One part has to hold a cylinder's end cap to its barrel and also give the customer an M6 mounting thread on the same axis. Datum: the seat at the bottom of the cap's counterbore. The counterbore is 11 mm across and 23 mm deep up to the cap's outer face. Below the seat are 4 mm of aluminium cap with a 6.6 mm hole, then the aluminium barrel, tapped M6 for 19 mm. A customer's M6 screw enters up to 16 mm from the outer face, and nothing may stand proud of that face.

Air at 10 bar puts 314 N on each screw and a hard piston landing about 900 N, and the mounting can pull as much again. Tightening is 5 N m, from outside, with an ordinary key. Damp workshops. We use 160,000 a year.

At 160,000 a year, cold heading forms the long head and its socket with almost no waste. Boron steel 23MnB4 heads well soft and then hardens to class 8.8; zinc plating handles the damp.

The head is 10 mm across and 22.5 mm long, so it ends 0.5 mm below the cap's face. The 20 mm shank passes 4 mm of cap and puts 16 mm into the barrel, a long grip for soft aluminium. At 5 N m it pulls about 4.2 kN, or 207 MPa over M6's 20.1 mm², well above the 1.8 kN that a landing and the mounting can pull together.

The hexagon socket is 6.1 mm across flats and 4 mm deep. It takes a 6 mm key and lets an M6 screw through to the thread below. That thread is tapped to 18 mm from the head's top, so the tap's incomplete turns lie beyond the customer's 16 mm. A 0.25 mm radius under the head eases the stress there and still clears the 6.6 mm hole.

The part in FreeCAD (millimetres):

```python
"""Cap screw. z is 0 under the head, whose inside thread is the M6 mounting thread of ISO 15552."""

import math

import FreeCAD as App
import Part
from FreeCAD import Vector

MOUNT_DEPTH = 16
DRILL_POINT = 140
EDGE = 0.5
SCREW_D = 6
SCREW_PITCH = 1
SCREW_CORE = 5
HEAD_D = 10
SOCKET, SOCKET_L = 6.1, 4  # for a 6 mm key and 5 N m
HEAD_L = 22.5
SHANK_L = 20
HEAD_TAPPED = MOUNT_DEPTH + 2 * SCREW_PITCH  # the tap's lead lies past the mounting depth
HEAD_DRILLED = HEAD_TAPPED + 1.5 * SCREW_PITCH


def point(d):
    """Length of a drill's point."""
    return d / 2 / math.tan(math.radians(DRILL_POINT / 2))


def ring(section):
    """A closed section of (diameter, z), revolved."""
    points = [Vector(d / 2, 0, z) for d, z in section]
    face = Part.Face(Part.makePolygon(points + points[:1]))
    return face.revolve(Vector(0, 0, 0), Vector(0, 0, 1), 360)


def turned(contour):
    """All that lies between a contour and the axis."""
    return ring([(0, contour[0][1]), *contour, (0, contour[-1][1])])


def drilled(d, depth):
    """A hole from z = 0 down, with the drill's point."""
    return ring([(0, 0), (d, 0), (d, -depth), (0, -depth - point(d))])


screw = turned([(HEAD_D, HEAD_L), (HEAD_D, 0), (SCREW_D, 0), (SCREW_D, -SHANK_L)])
ends = [e for e in screw.Edges
        if e.CenterOfMass.z > HEAD_L - EDGE or e.CenterOfMass.z < -SHANK_L + EDGE]
screw = screw.makeChamfer(EDGE, ends)
screw = screw.makeFillet(EDGE / 2, [e for e in screw.Edges if abs(e.CenterOfMass.z) < EDGE])

corner = SOCKET / 2 / math.cos(math.radians(30))
hexagon = [Vector(corner * math.cos(math.radians(a)), corner * math.sin(math.radians(a)), HEAD_L)
           for a in range(0, 360, 60)]
socket = Part.Face(Part.makePolygon(hexagon + hexagon[:1])).extrude(Vector(0, 0, -SOCKET_L))
screw = screw.cut(socket)
screw = screw.cut(drilled(SCREW_CORE, HEAD_DRILLED).translated(Vector(0, 0, HEAD_L)))
screw = screw.cut(Part.makeCylinder(SCREW_D / 2, HEAD_TAPPED, Vector(0, 0, HEAD_L - HEAD_TAPPED)))

result = screw
Part.show(result)
```
